Two sheet-metal tongues, 1.5 mm thick, stand out of a power duct section's end, beside its live blades. A joint cover that dips while a fitter places it can catch on their edges. This part gives it a blunt edge to slide over, under hand force only.

y runs from the tongue's tip, z from its top edge, x outward from its outer face. The tip's corners are cut off by 4 mm. The tongue has 3 mm holes at y 36 and 60, z -8. An earth bar passes at x 8.5. The housing's face panel begins at y 33, and under it an insulating cap fills y 35 to 45 down to z -2.

The same piece must also fit the other tongue's lower edge, turned over. Indoors, -5 to 40 °C; 4,000 a year.

A cover slides over a broad ledge where it would hook on a 1.5 mm edge. The shoe therefore has a ledge 7 mm wide and 30 mm long, level with the tongue's edge and cut back at 45° in front. It ends 1.5 mm short of the earth bar.

Under the ledge a plate, 13 mm high, lies on the tongue. It starts 4 mm behind the tip, where the cut corner ends. Behind the ledge it runs on as a tail, 10 mm high, whose top at z -3 passes 1 mm under the insulating cap. The tail carries two 2.8 mm pegs, heat-staked through the tongue's holes, so both fixings lie inside the housing.

Live blades are near, so the material is an insulating plastic of flame class V0, PBT-GF30. It is injection-moulded, with plate and ledge both 2 mm thick so that they cool evenly, 1° of draft, and a 0.6 mm fillet in the inner corner.

The part in build123d (millimetres):

```python
"""Guide shoe. It guides the joint cover onto a tongue. The origin is the tongue's outer top corner."""

from build123d import *

SHEET = 1.5
STAKE_D = 2.8
STAKE_HEAD_D = 5.5
STAKE_HEAD_H = 1.1
TONGUE_CHAMFER = 4
SHOE_L, SHOE_W, SHOE_H, SHOE_T = 30, 7, 13, 2
SHOE_TAIL_END, SHOE_TAIL_H = 65, 10  # it runs in under the face panel and the spacer cap
SHOE_PEG_YS, SHOE_PEG_DROP = (36, 60), SHOE_H - SHOE_TAIL_H / 2
DRAFT = 1
SMALL_R = 0.6


def patch(plane, us, vs, radius=0):
    """A rectangle between two values on each axis of the plane."""
    with BuildSketch(plane) as sketch:
        with Locations((sum(us) / 2, sum(vs) / 2)):
            Rectangle(abs(us[1] - us[0]), abs(vs[1] - vs[0]))
        if radius:
            fillet(sketch.vertices(), radius)
    return sketch.sketch


def outline(plane, corners):
    """A polygon, its corners counter-clockwise."""
    with BuildSketch(plane) as sketch:
        Polygon(*corners, align=None)
    return sketch.sketch


def circles(plane, places, diameter):
    with BuildSketch(plane) as sketch:
        with Locations(*places):
            Circle(diameter / 2)
    return sketch.sketch


def stake(staked):
    """A peg along z through one sheet: with its head, or as moulded, with the same volume."""
    with BuildPart() as peg:
        extrude(circles(Plane.XY, [(0, 0)], STAKE_D), SHEET + (0 if staked else STAKE_HEAD_H * (STAKE_HEAD_D / STAKE_D) ** 2))
        if staked:
            extrude(circles(Plane.XY.offset(SHEET), [(0, 0)], STAKE_HEAD_D), STAKE_HEAD_H)
    return peg.part


def inside_corners(builder):
    return builder.part.edges().filter_by(lambda edge: edge.is_interior)


staked = True

tail_top = SHOE_TAIL_H - SHOE_H
with BuildPart() as shoe:
    extrude(outline(Plane.YZ, [(TONGUE_CHAMFER, -SHOE_H), (SHOE_TAIL_END, -SHOE_H), (SHOE_TAIL_END, tail_top), (SHOE_L, tail_top),
                               (SHOE_L, 0), (TONGUE_CHAMFER, 0)]), SHOE_T, taper=DRAFT)
    extrude(patch(Plane.YZ, (0, SHOE_L), (-SHOE_T, 0)), SHOE_W, taper=DRAFT)
    fillet(inside_corners(shoe).sort_by(SortBy.LENGTH)[-1], SMALL_R)
    extrude(outline(Plane.XY, [(1, 0), (1, -1), (SHOE_W + 1, -1), (SHOE_W + 1, SHOE_W)]), SHOE_H, both=True, mode=Mode.SUBTRACT)
    with Locations(*[Plane((0, y, -SHOE_PEG_DROP), z_dir=(-1, 0, 0)) for y in SHOE_PEG_YS]):
        add(stake(staked))

result = shoe.part
```
